The rear axle of a delivery robot has to bolt down on two suspension arms, and be removable. This piece is the seat on one arm.

- The arm is a 40 mm square steel tube; the seat is welded on its top.
- The axle's pad is 112 mm along the arm, 92 mm across it and 10 mm thick, centred on the arm.
- The pad has four clearance holes for M10, at 42 mm along and 33 mm across from its centre.
- The bolts are fitted from above, with one tool, and nobody can hold a nut below.
- In a pothole the axle pulls upward with 7.5 kN on this seat.
- At full drive it also twists about the wheels' axis with 308 N m.
- Wet, salted roads.
- Each robot has two seats, which makes 400 a year.

With no nuts, the seat itself must hold the threads. I make it a plate in S355, cut by laser, then drilled and tapped M10 in a jig. At 10 mm it gives one bolt diameter of thread, and an M10 x 20 bolt through the 10 mm pad ends level with its underside.

The pull puts 7.5 / 4 = 1.9 kN on each bolt, and the twist adds 308 / (4 x 0.042) = 1.8 kN. The bolts stand 13 mm outside the arm's walls, so each bends the plate with 3.7 kN x 13 mm = 48 N m. Over its 56 mm share of the length, that is about 52 MPa.

The outline follows the pad, 112 x 92 mm with 8 mm corners, so the pad is supported to its edges. The overhang on both sides of the arm leaves a long, open corner for the weld.

The part in CadQuery (millimetres):

```python
"""Axle saddle."""

import cadquery as cq

SADDLE, SADDLE_BOLTS = (112, 92, 10), (42, 33)
BOTH = (-1, 1)


def corners(x, y):
    return [(i * x, j * y) for i in BOTH for j in BOTH]


def plate(length, width, t, holes=(), radius=3):
    """A flat blank about its middle, from z = 0 to t. holes: (x, y, diameter)."""
    blank = cq.Workplane("XY").rect(length, width).extrude(t)
    if radius:
        blank = blank.edges("|Z").fillet(radius)
    for x, y, d in holes:
        blank = blank.cut(cq.Workplane("XY").center(x, y).circle(d / 2).extrude(t))
    return blank


def make_axle_saddle():
    return plate(*SADDLE, [(x, y, 10) for x, y in corners(*SADDLE_BOLTS)], 8)


result = make_axle_saddle()
```
